This link joins the shoulder joint J2 and elbow joint J3 of a 3 kg robot arm. Datum: J2 and the arm's middle plane; x forward, y toward J3, z toward the drive side; mm.

- J2 reducer: 110 across; output face at z 17 with 16 M4 threads on 77 and a 60 boss.
- The shoulder's fork has its inner faces at z ±46.
- J3 lies at (0,288). Its reducer's flange is 90 across, back face at z 58, with 12 M3 holes on 84 and a 50 boss.
- The elbow, 92 wide, turns about J3 and needs a clear round of radius 95 about (−10,294).
- J3 motor: 60 square, 105 long, belt driven, shaft 159.7 from J3. It hangs from a slotted plate with four M4 screws, 40 apart along the line to J3 and 74 across.
- A cover over the belt needs four M3 threads in the drive-side cheek.
- The forearm folds down in front to 40° from the J2–J3 line.
- A circuit board needs four M3 threads on 58 × 30.
- A lid at z −38 and a second cheek for J3 close the far side; both have a window for the end of the motor.
- Peak torque: J2 157 N m, J3 82 N m.
- 40 a year.

The J3 motor is longer than the elbow is wide, so it has to lie across this link. I bend the link back to a knee at (−58,137) and put the motor there. The room in front stays free for the folded forearm.

Link, knee and drive-side cheek are one piece of 6061-T6, milled from solid, so both reducer seats are cut in one block with no joint between them. The inside opens to the far side, with corners for a 20 mm cutter.

The link reaches z 44, 2 mm inside the fork. At its waist it is 90 mm wide with 3.5 mm walls. The two side walls alone see about 7 MPa at 157 N m, so walls this thin are strong enough.

Each reducer bolts to a 6 mm web. J2's sits in a 113 mm recess. J3's is sunk 10 mm into the cheek. The throat for the elbow is a round of 96 mm radius.

The model, in build123d:

```python
"""Upper arm."""

import math
from collections import namedtuple
from functools import cache
from build123d import *

UPPER_ARM = 288  # J2 to J3
PITCH = {3: 0.5, 4: 0.7, 5: 0.8}
CLEARANCE = {3: 3.4, 4: 4.5, 5: 5.5}
COUNTERBORE = {3: 6, 4: 8, 5: 9.5}
DOWEL_D, DOWEL_L = 4, 12  # ISO 2338
LEAD_IN = 0.5
PRESS = 0.02  # off a reamed hole that holds a pin; the hole that slips over a dowel is as much over
DOWEL_TIGHT = DOWEL_D - PRESS
DOWEL_HOLE_L = DOWEL_L / 2 + 1
WALL = 3.5  # of the housings
WEB = 6  # wherever a bolt circle or a motor plate is screwed on
BOSS_R, LAND_R = 4.5, 5.5  # round a thread and round a counterbore in a wall
DEEP_R = 10.5
SHALLOW_R = 5.5
Reducer = namedtuple("Reducer", "d flange circle holes screw inner_d face inner_circle threads pilot_d pilot shaft_d bore boss back front")
REDUCER = {
    25: Reducer(110, 19, 102, 12, 4, 90, 29, 77, 16, 60, 34, 38, 29, 6, 15.5, 40),
    20: Reducer(90, 14, 84, 12, 3, 72, 26, 62, 16, 50, 31, 30, 21, 5, 12.5, 39),
    17: Reducer(80, 14, 74, 12, 3, 64, 27, 54, 12, 45, 32.5, 25, 19, 5, 15, 41.5),
    14: Reducer(70, 14, 64, 8, 3, 54, 25, 44, 8, 36, 30, 20, 14, 5, 15, 37.5),
}
Frame = namedtuple("Frame", "side corner_d flange circle screw pilot_d pilot shaft_d shaft key driver_w driver_t rotor_d")
FRAME = {60: Frame(60, 80, 7, 70, 5, 50, 3, 14, 30, 5, 30, 20, 30), 40: Frame(40, 54, 5, 46, 4, 30, 2.5, 8, 25, 3, 20, 11, 18)}
Servo = namedtuple("Servo", "frame length stack")
SERVO = {"J1": Servo(60, 76, 28), "J2": Servo(60, 118, 48), "J3": Servo(60, 105, 28), "J4": Servo(40, 72, 34), "J5": Servo(40, 58, 20), "J6": Servo(40, 58, 20)}
SLOT_TRAVEL = 5  # for the belt's tension
PLATE_SCREWS = {60: (40, 74), 40: (22, 52)}
HALF = 46
SWING_GAP = 2
Cover = namedtuple("Cover", "rounds depth chamfer terraces screws seat crease")
KNEE, KNEE_R, J3_AT, FORK_R = (-58, 137), 67, (0, UPPER_ARM), 66
FORK_ANGLE = math.degrees(math.atan2(UPPER_ARM - KNEE[1], -KNEE[0]))
ARM = Cover(
    rounds=((*KNEE, KNEE_R), (199, 123, -190), (*J3_AT, FORK_R), (740, -103, 900)),
    depth=20, chamfer=14, terraces=(2, 6, 10, 14), seat=6,
    screws=((-64, 291), (31, 224), (2, 125), (-117, 157)),
    crease=((-108, 72), (-43, 177), (56, 256)))
ARM_R, ARM_EDGE, KNEE_BLEND_R = 62, 4, 20
WAIST_FRONT, WAIST_BACK = (138, 140, -131), (-135, 24, -75)
LINK_ROUNDS = ((0, 0, ARM_R), WAIST_FRONT, (*KNEE, 60), WAIST_BACK)
LINK_EDGE_ROUNDS = ((0, 0, ARM_R), WAIST_FRONT, (18, 108, -7), (*KNEE, 73), (-76, 58, -7), WAIST_BACK)  # its chamfer runs out at the foot of the fork
ARM_HALF, LID_T, ARM_RECESS_D = HALF - SWING_GAP, 6, 113
ARM_FORK, ARM_CHEEK, ARM_SKIN = HALF + SWING_GAP, 68, 4  # inner and outer faces of its cheeks, and their floors
ARM_THROAT, ARM_THROAT_R, THROAT_TIP_R = (-10, 294), 96, 4  # what the elbow's back and crown sweep
J3_SEAT, J3_HUB_R, J3_MOAT_ANGLE, J3_CENTRES = 58, 50, 90, 159.7  # the reducer is sunk in the near cheek, and the motor lies across the knee
ARM_BOARD, ARM_BOARD_ANGLE, ARM_BOARD_FLOOR = (-22, 80), 23, 33
ARM_CHEEK_SCREWS = ((4, 146), (14, 193), (-91, 225), (-117, 121), (-84, 82))
LID_SCREWS, LID_DOWELS = ((40.5, -40.5), (-40.5, -40.5), (53, 22), (-55.5, 24), (28, 60)), ((0, -57.5), (-109.5, 180))
BUS_BOARD, BUS_HOLES = (66, 38), (58, 30)
HANGING = (Align.CENTER, Align.CENTER, Align.MAX)
FLIP = Rot(180, 0, 0)


def polar(radius, angle):
    return radius * math.cos(math.radians(angle)), radius * math.sin(math.radians(angle))


def bolt_circle(diameter, count, start=None):
    """Evenly spaced points, half a step off the X axis unless a start is given."""
    step = 360 / count
    return [polar(diameter / 2, (step / 2 if start is None else start) + k * step) for k in range(count)]


def corners(length, width):
    return [(x * length / 2, y * width / 2) for x, y in ((1, 1), (-1, 1), (-1, -1), (1, -1))]


def above(points, z=0, frame=Location()):
    """Places for holes and screws that enter from +Z."""
    return [frame * Pos(x, y, z) for x, y in points]


def below(points, z=0, frame=Location()):
    """Places for holes and screws that enter from -Z."""
    return [frame * Pos(x, y, z) * FLIP for x, y in points]


def outer_holes(size):
    return bolt_circle(REDUCER[size].circle, REDUCER[size].holes)


def inner_holes(size):
    return bolt_circle(REDUCER[size].inner_circle, REDUCER[size].threads)


J3_PLATE = Pos(*J3_AT, ARM_FORK + ARM_SKIN) * Rot(0, 0, FORK_ANGLE) * Pos(-J3_CENTRES, 0)
ARM_BOARD_SEAT = Pos(*ARM_BOARD, ARM_BOARD_FLOOR) * Rot(0, 0, ARM_BOARD_ANGLE) * FLIP


@cache
def outline(rounds, inset=0):
    """Arcs on the rounds, joined by their common tangents."""
    rounds = [(Vector(x, y), r - inset) for x, y, r in rounds]
    tangents = []
    for (a, ra), (b, rb) in zip(rounds, rounds[1:] + rounds[:1]):
        outward = (b - a).normalized().rotate(Axis.Z, -math.degrees(math.acos((ra - rb) / (b - a).length)))
        tangents.append((a + outward * ra, b + outward * rb))
    with BuildSketch() as shape:
        with BuildLine():
            for (start, end), (following, _) in zip(tangents, tangents[1:] + tangents[:1]):
                Line(start, end)
                TangentArc(end, following, tangent=end - start)
        make_face()
    return shape.sketch


def pocket(area, radius, lands=(), land_r=LAND_R):
    """An area less the lands round its screws, with the corners that a cutter leaves."""
    with BuildSketch() as shape:
        add(area)
        if lands:
            with Locations(*lands):
                Circle(land_r, mode=Mode.SUBTRACT)
    return Sketch([Face(face.outer_wire().offset_2d(-radius).offset_2d(radius), face.inner_wires()) for face in shape.faces() if face.area > 8 * radius ** 2])


@cache
def arm_knee(inset=0):
    """The fork of the upper arm between its cheeks."""
    with BuildSketch() as shape:
        add(outline(ARM.rounds, inset))
        with Locations(ARM_THROAT):
            Circle(ARM_THROAT_R + inset, mode=Mode.SUBTRACT)
        if not inset:
            fillet([vertices().sort_by(axis)[-1] for axis in (Axis.X, Axis.Y)], THROAT_TIP_R)
    return shape.sketch


@cache
def arm_body(inset=0):
    """Link and knee together."""
    with BuildSketch() as shape:
        add(outline(LINK_ROUNDS, inset))
        add(arm_knee(inset))
        if not inset:
            on_knee = vertices().filter_by(lambda v: abs(math.dist((v.X, v.Y), KNEE) - KNEE_R) < 0.01)
            fillet(on_knee.sort_by(Axis.Y)[:2], KNEE_BLEND_R)
    return shape.sketch


@cache
def arm_room():
    return pocket(arm_body(WALL), DEEP_R, (*LID_SCREWS, *LID_DOWELS, *ARM_CHEEK_SCREWS), BOSS_R)


def j3_motor_window():
    frame = FRAME[SERVO["J3"].frame]
    with BuildSketch() as shape:
        RectangleRounded(frame.side + SLOT_TRAVEL + 2, frame.side + 2, SHALLOW_R)
        with Locations((frame.side / 2, 0)):
            RectangleRounded(2 * frame.driver_t + SLOT_TRAVEL + 4, frame.driver_w + 6, SHALLOW_R)
    return Pos(0, 0, -J3_PLATE.position.Z) * J3_PLATE * shape.sketch


def layer(sketch, low, high, mode=Mode.ADD):
    extrude(Pos(0, 0, low) * sketch, high - low, dir=(0, 0, 1), mode=mode)


def bore(places, diameter, depth):
    with Locations(*places):
        Cylinder(diameter / 2, depth, align=HANGING, mode=Mode.SUBTRACT)


def seat(places, diameter, depth):
    """A bore that fits, with its lead-in."""
    bore(places, diameter, depth)
    with Locations(*places):
        Cone(diameter / 2 - LEAD_IN, diameter / 2 + LEAD_IN, 2 * LEAD_IN, align=HANGING, mode=Mode.SUBTRACT)


def tapped(places, size, depth, blind=True):
    bore(places, size, depth)
    if blind:
        bore(places, size - PITCH[size], depth + 3 * PITCH[size])


def screw_holes(places, size, depth, sunk=0):
    """Clearance holes under the places where the heads bear, counterbored as far above them as given."""
    bore(places, CLEARANCE[size], depth)
    if sunk:
        bore([place * FLIP for place in places], COUNTERBORE[size], sunk)


def rim_at(part, z):
    """The outer edges of the largest level face at that height."""
    return part.faces().filter_by(Plane.XY).filter_by_position(Axis.Z, z - 0.01, z + 0.01).sort_by(SortBy.AREA)[-1].outer_wire().edges()


rim, j2, j3 = LID_T - ARM_HALF, REDUCER[25], REDUCER[20]
face, belt_floor = HALF - j2.face, ARM_FORK + ARM_SKIN
with BuildPart() as bevel:
    layer(outline(LINK_EDGE_ROUNDS, -1), rim, ARM_HALF + 1)
    chamfer(rim_at(bevel, ARM_HALF + 1), ARM_EDGE + 2)
with BuildSketch() as motor_bay:
    add(arm_knee(WALL))
    with Locations(Pos(*ARM_BOARD) * Rot(0, 0, ARM_BOARD_ANGLE) * Pos(0, BUS_BOARD[1] / 2 + 1)):
        Rectangle(UPPER_ARM, UPPER_ARM, align=(Align.CENTER, Align.MAX), mode=Mode.SUBTRACT)
with BuildSketch() as belt_bay:  # up to the hub of the reducer
    add(outline(ARM.rounds, WALL))
    with Locations(Pos(*J3_AT) * Rot(0, 0, FORK_ANGLE)):
        Circle(J3_HUB_R, mode=Mode.SUBTRACT)
        with Locations((-J3_HUB_R / 2, 0)):
            Rectangle(2 * J3_HUB_R, 4 * J3_HUB_R, align=(Align.MIN, Align.CENTER), mode=Mode.SUBTRACT)
with BuildSketch() as moat:  # beyond the hub; it leaves a rib at each end
    wall_r = FORK_R - WALL
    with Locations(Pos(*J3_AT) * Rot(0, 0, FORK_ANGLE)):
        SlotArc(Edge.make_circle((wall_r + J3_HUB_R) / 2, start_angle=-J3_MOAT_ANGLE, end_angle=J3_MOAT_ANGLE), wall_r - J3_HUB_R)
with BuildPart() as arm:
    layer(arm_body(), rim, ARM_HALF)
    add(bevel.part, mode=Mode.INTERSECT)
    layer(arm_knee(), rim, ARM_FORK)
    layer(outline(ARM.rounds), ARM_FORK, ARM_CHEEK)
    layer(arm_room(), rim, face - WEB, Mode.SUBTRACT)
    layer(pocket(arm_room(), DEEP_R - 0.1, [(0, 0)], ARM_RECESS_D / 2 + WALL), face - WEB, ARM_BOARD_FLOOR, Mode.SUBTRACT)
    layer(pocket(motor_bay.sketch, DEEP_R, (*LID_DOWELS, *ARM_CHEEK_SCREWS), BOSS_R), ARM_BOARD_FLOOR, belt_floor - WEB, Mode.SUBTRACT)
    layer(pocket(outline(ARM.rounds, WALL), SHALLOW_R, ARM.screws, BOSS_R), J3_SEAT + WEB, ARM_CHEEK, Mode.SUBTRACT)
    for bay in (pocket(belt_bay.sketch, SHALLOW_R, ARM.screws, BOSS_R), moat.sketch):
        layer(bay, belt_floor, J3_SEAT + WEB, Mode.SUBTRACT)
    # The link takes the J2 reducer, and is bolted to its output
    bore(above([(0, 0)], ARM_HALF), ARM_RECESS_D, ARM_HALF - face)
    seat(above([(0, 0)], face), j2.pilot_d, WEB)
    screw_holes(below(inner_holes(25), face - WEB), j2.screw, WEB)
    # The near cheek carries the J3 reducer and its motor
    seat(below([J3_AT], ARM_FORK), j3.d + 2, J3_SEAT - ARM_FORK)
    bore(below([J3_AT], J3_SEAT), j3.pilot_d, WEB)
    tapped(below(outer_holes(20), J3_SEAT, Pos(*J3_AT)), j3.screw, WEB, blind=False)
    layer(j3_motor_window(), belt_floor - WEB, belt_floor, Mode.SUBTRACT)
    tapped(above(corners(*PLATE_SCREWS[60]), 0, J3_PLATE), 4, WEB, blind=False)
    tapped(above(corners(*BUS_HOLES), 0, ARM_BOARD_SEAT), 3, 7)
    tapped(above(ARM.screws, ARM_CHEEK), 3, 8)
    tapped(below(LID_SCREWS, rim), 3, 9)
    tapped(below(ARM_CHEEK_SCREWS, rim), 4, 11)
    bore(below(LID_DOWELS, rim), DOWEL_TIGHT, DOWEL_HOLE_L)

result = arm.part
```
